A spraying drone has two of these tanks and lands on them; it has no other feet.

Datum: the ground under the tank's middle, y aft.
- Hold 8 litres, with the level visible from behind.
- Two screw caps at y = ±147: trapezoidal thread 124 × 5, gasket face at 292. The rear one is for filling; the front one also carries the tank's front end on the aircraft.
- Pump on top at 262: a 16 mm port in the middle, screws at y = ±44.
- Rear carrier: two 15.9 mm pins run across the tank at y = ±18, height 174, between faces 64 mm apart.
- A 24 × 2 mm metal strap runs down the front and hooks underneath; its two screws are at heights 235 and 73. It mustn't touch the ground.
- A level switch hangs by one screw on the right-hand one of the pins' two faces, at y = -30, height 62.
- A drain at the foot of the rear wall.
- The screws of pump, strap and level switch go into spin-welded bosses in 11 mm holes, and the drain's boss into one of 14 mm.
- Landing at 0.5 m/s: about 800 N passes up from the floor to the front neck and the pins.
- Farm chemicals, sun.
- Room: 150 wide, 500 long.
- 120 a year.

At 120 a year a blow mould is hard to pay for, so I rotomould the tank in HDPE. It resists the chemicals and lets the level show through. The grade must be UV-stabilised, as plain HDPE turns brittle in the sun. Necks and threads are moulded in one with the 3 mm wall, so no weld takes the landing.

Two lobes, each 136 mm wide and 156 mm long, sit under the caps. The waist between them is 64 mm wide to suit the pins, and it slows the liquid's surge. Two moulded tunnels, drilled to 16 mm, tie the waist's walls together and carry the pins; their mouths are rounded to 6 mm, because the landing load enters there.

The strap lies in a groove 5 mm deep and 30 mm wide at its floor, which also stiffens the front wall and keeps the strap 3 mm off the ground. The heels are rounded to 24 mm. Raised lines mark the filling, with a long one at 179 mm for 8 litres. A short snout, centred 15 mm up, takes the drain.

The part in CadQuery (millimetres):

```python
"""Tank."""

import math
import cadquery as cq

DOWN, RIGHT, LEFT, AFT, FORE = (0, 0, -1), (1, 0, 0), (-1, 0, 0), (0, 1, 0), (0, -1, 0)
SIDES = (1, -1)


def slope(angle):
    return math.tan(math.radians(angle))


BULKHEAD_Y = (-302, -155)
TANK_W = 136
TANK_TOP = 262
TANK_WALL = 3
LOBE_Y, LOBE_L, LOBE_R, WAIST_W, WAIST_R, SHOULDER_R, HEEL_R = BULKHEAD_Y[1] - BULKHEAD_Y[0], 156, 30, 64, 10, 7, 24
TANK_END = LOBE_Y + LOBE_L / 2
MOUTH_D = 96
NECK_TOP, NECK_R, SKIRT_Z, SKIRT_ANGLE, SKIRT_R = 292, 4, 267, 35, 6  # each neck is moulded with the tank, and flares into its shoulders
GROOVE_DEPTH, GROOVE_W, GROOVE_FLANK, GROOVE_R, GROOVE_TOP, GROOVE_END = 5, 30, 30, 4, 251, 170  # the strap's bed, which is also the front wall's rib
TUNNEL_D, TUNNEL_CORE, TUNNEL_R = 16, 15.5, 6  # two tunnels, moulded and then drilled to size, tie the walls of the waist together and hold the pins of the rear carrier
SNOUT_D, SNOUT_Z, SNOUT_END, SNOUT_R, DRAIN_D = 21, 15, TANK_END + 8, 3, 14  # at the foot of the rear wall
TICKS, TICK_L, TICK_SIZE = (49, 92, 135, 179), (16, 16, 16, 40), (3, 0.7)  # 2, 4, 6 and the rated 8 litres, read through the rear wall
LEVEL_AT = (WAIST_W / 2, -30, 62)
THREAD_CORE, THREAD_PITCH, THREAD_Z, THREAD_HALF_TURNS = 120, 5, 278.8, 3  # moulded, so it starts alike on every tank; hanger caps are cross-drilled tight on a master neck, and stop in line
THREAD_FLANK = 15
THREAD_RIB = (124, 1.4, 0.7)
BLOCK_Z = 182
BLOCK_SCREW_Y = 18
BLOCK_SCREW_Z = -8
INSERT_D = 11
STRAP_SCREWS = (235, 73)
PUMP_SCREW_Y = 44
TUNNELS = [(j * BLOCK_SCREW_Y, BLOCK_Z + BLOCK_SCREW_Z) for j in SIDES]
# holes: (at, along, d, depth)
TANK_HOLES = [((0, j * PUMP_SCREW_Y, TANK_TOP), DOWN, INSERT_D, 8) for j in SIDES]
TANK_HOLES += [((0, GROOVE_DEPTH - TANK_END, z), AFT, INSERT_D, 8) for z in STRAP_SCREWS]
TANK_HOLES += [(LEVEL_AT, LEFT, INSERT_D, 8), ((0, 0, TANK_TOP), DOWN, 16, 8), ((0, SNOUT_END, SNOUT_Z), FORE, DRAIN_D, 6)]
TANK_HOLES += [((WAIST_W / 2, y, z), LEFT, TUNNEL_D, WAIST_W + 2) for y, z in TUNNELS]


def outline(work, corners, closed=True):
    """A wire on a workplane from corners (u, v) or (u, v, radius)."""
    points = [cq.Vector(c[0], c[1]) for c in corners]
    bends = []
    for i, (_, _, *radius) in enumerate(corners):
        at = points[i]
        if not radius:
            bends.append([at])
            continue
        r = radius[0]
        before = (points[i - 1] - at).normalized()
        after = (points[(i + 1) % len(points)] - at).normalized()
        half = before.getAngle(after) / 2
        reach = r / math.tan(half)
        middle = (before + after).normalized() * (r / math.sin(half) - r)
        bends.append([at + before * reach, at + middle, at + after * reach])
    work = work.moveTo(bends[0][-1].x, bends[0][-1].y)
    for bend in bends[1:] + (bends[:1] if closed else []):
        work = work.lineTo(bend[0].x, bend[0].y)
        if len(bend) > 1:
            work = work.threePointArc((bend[1].x, bend[1].y), (bend[2].x, bend[2].y))
    return work.close() if closed else work.wire()


def both_sides(half):
    return [*half, *((-c[0], *c[1:]) for c in reversed(half))]


def rod(at, along, d, length):
    return cq.Workplane(cq.Plane(origin=at, normal=along)).circle(d / 2).extrude(length)


def groove(inset):
    """It comes in over the shoulder, runs down the front wall and ends under the heel."""
    deep, lean = GROOVE_DEPTH + inset, slope(GROOVE_FLANK)
    wall, shift, over = deep - TANK_END, inset * slope(GROOVE_FLANK / 2), GROOVE_DEPTH + 4
    top, knee, end = TANK_TOP + 1 - inset, GROOVE_TOP - shift, shift - GROOVE_END
    line = [(wall + (top - knee) * lean, top), (wall, knee, 12 - inset), (wall, deep, HEEL_R - deep), (end, deep, 20 + inset), (end + 20, deep - 20 * lean)]
    path = outline(cq.Workplane("YZ"), line, closed=False)
    across = cq.Plane(origin=(0, *line[0]), xDir=RIGHT, normal=(0, lean, 1))
    section = both_sides([(GROOVE_W / 2 + shift + over / lean, -over), (GROOVE_W / 2 + shift, 0, GROOVE_R + inset)])
    return outline(cq.Workplane(across), section).sweep(path, transition="transformed")


def neck_half_turn(d, tip, corner):
    """Half a turn of a right-hand trapezoidal helix."""
    root = THREAD_CORE / 2 - 0.5
    wide = tip / 2 + (d / 2 - root) * slope(THREAD_FLANK)
    path = cq.Wire.makeHelix(THREAD_PITCH, THREAD_PITCH / 2, THREAD_CORE / 2)
    section = [(root, -wide), (d / 2, -tip / 2, corner), (d / 2, tip / 2, corner), (root, wide)]
    return outline(cq.Workplane("XZ"), section).sweep(path, isFrenet=True)


def tank_body(inset=0.0):
    """Two lobes with their necks, and the waist between them, which damps the slosh."""
    w, waist, end, step = TANK_W / 2 - inset, WAIST_W / 2 - inset, TANK_END - inset, LOBE_Y - LOBE_L / 2 + inset
    quarter = [(waist, step, WAIST_R + inset), (w, step, LOBE_R - 5 - inset), (w, end, LOBE_R - inset)]
    body = (
        outline(cq.Workplane("XY", origin=(0, 0, inset)), both_sides([*((x, -y, r) for x, y, r in quarter[::-1]), *quarter]))
        .extrude(TANK_TOP - 2 * inset)
        .faces("<Z").edges().fillet(HEEL_R - inset)
        .faces(">Z").edges().fillet(SHOULDER_R - inset)
    )

    snout = rod((0, TANK_END - HEEL_R, SNOUT_Z), AFT, SNOUT_D - 2 * inset, SNOUT_END - inset - TANK_END + HEEL_R)
    snout_root = cq.selectors.BoxSelector((-13, TANK_END - 20, SNOUT_Z - 14), (13, TANK_END + 2, SNOUT_Z + 14), boundingbox=True)
    body = body.union(snout).edges(snout_root).fillet(SNOUT_R + inset)

    for y, z in TUNNELS:
        rims = cq.selectors.BoxSelector((-WAIST_W, y - 12, z - 12), (WAIST_W, y + 12, z + 12), boundingbox=True)
        body = body.cut(rod((-WAIST_W, y, z), RIGHT, TUNNEL_CORE + 2 * inset, 2 * WAIST_W))
        body = body.edges("%CIRCLE").edges(rims).fillet(TUNNEL_R - inset)

    body = body.cut(groove(inset))

    r, bend, foot = THREAD_CORE / 2 - inset, SKIRT_Z - inset * slope(SKIRT_ANGLE / 2), SKIRT_Z - 10
    top = NECK_TOP - inset
    neck = outline(
        cq.Workplane("YZ"),
        [(0, foot), (r + (bend - foot) * slope(SKIRT_ANGLE), foot), (r, bend, SKIRT_R + inset), (r, top, NECK_R - inset), (0, top)],
    ).revolve(360, (0, 0), (0, 1))
    for s in SIDES:
        body = body.union(neck.translate((0, s * LOBE_Y, 0)))

    if not inset:
        half_turn = neck_half_turn(*THREAD_RIB)
        for s in SIDES:
            for k in range(THREAD_HALF_TURNS):  # it starts on the mould's parting
                rib = half_turn.rotate((0, 0, 0), (0, 0, 1), 90 + 180 * k)
                body = body.union(rib.translate((0, s * LOBE_Y, THREAD_Z + k * THREAD_PITCH / 2)))
        for z, long in zip(TICKS, TICK_L):
            tick = (
                cq.Workplane("YZ", origin=(-long / 2, 0, 0))
                .polyline([(TANK_END, z - TICK_SIZE[0] / 2), (TANK_END + TICK_SIZE[1], z), (TANK_END, z + TICK_SIZE[0] / 2)])
                .close()
                .extrude(long)
            )
            body = body.union(tick)
    return body


tank = tank_body().cut(tank_body(TANK_WALL))
for hole in [((0, s * LOBE_Y, NECK_TOP), DOWN, MOUTH_D, TANK_WALL + 1) for s in SIDES] + TANK_HOLES:
    tank = tank.cut(rod(*hole))

result = tank
```
